- Pivot of a sprung meat follower. It also turns an angle sensor, through 11 degrees.
- Datum: the middle plane of the bearing block; x to the right.
- Two plain bushes, 8 mm bore, from x −30 to −20 and 19 to 29.
- Follower cheeks, reamed 8 mm, from 53 to 56 on both sides.
- A 2 mm plate outside the left cheek has an 8 mm hole, in which the shaft's end is welded. Screwed to the cheek, it holds the shaft in and turns it with the follower.
- Sensor rotor: x 30 to 38, bore 8.05, with a driving flat 3.05 from the axis.
- The shaft goes in last, from the left, through everything.
- Load: a spring pulls with about 30 N at x −57.
- Meat juice and washing water reach the ends. Make 150 a year.

The bores are 8 mm or slightly more, and the shaft only has to slip in and swing. Bright 5/16 inch bar measures 7.94, which leaves 0.06 in the bushes without grinding or turning the diameter. The material is 304, for the wet ends.

The length is 114, from the outside of the left plate to the outside of the right cheek. Both ends are faced and chamfered 0.5, so the leading end finds its bores.

The spring acts 27 outside the left bush: 30 × 27 / 49 = 17 MPa, so no thicker shaft is needed.

A flat is milled 3.0 from the axis for the sensor. It starts at x 29.5, just past the right bush, so the bush keeps a full round surface. It runs out to the right end, because the shaft must pass through the rotor on its way in.

The part in CadQuery (millimetres):

```python
"""Follower shaft. It lies along z here, which is the brief's x, from the same origin."""

import cadquery as cq

PLATE_T = 2
BLOCK_W = 60
FOLLOWER_T = 3
CHEEK_X = 53

FLAT_Z = 3
FLAT_START = BLOCK_W / 2 - 0.5


def make_follower_shaft():
    end = CHEEK_X + FOLLOWER_T
    shaft = (
        cq.Workplane("XY", origin=(0, 0, -end - PLATE_T))
        .circle(7.94 / 2)
        .extrude(2 * end + PLATE_T)
        .faces("<Z or >Z")
        .edges()
        .chamfer(0.5)
    )
    # the flat that turns the sensor
    flat = cq.Workplane("XY", origin=(FLAT_Z, 0, FLAT_START)).box(
        5 - FLAT_Z, 8, end - FLAT_START, centered=(False, True, False)
    )
    return shaft.cut(flat)


result = make_follower_shaft()
```
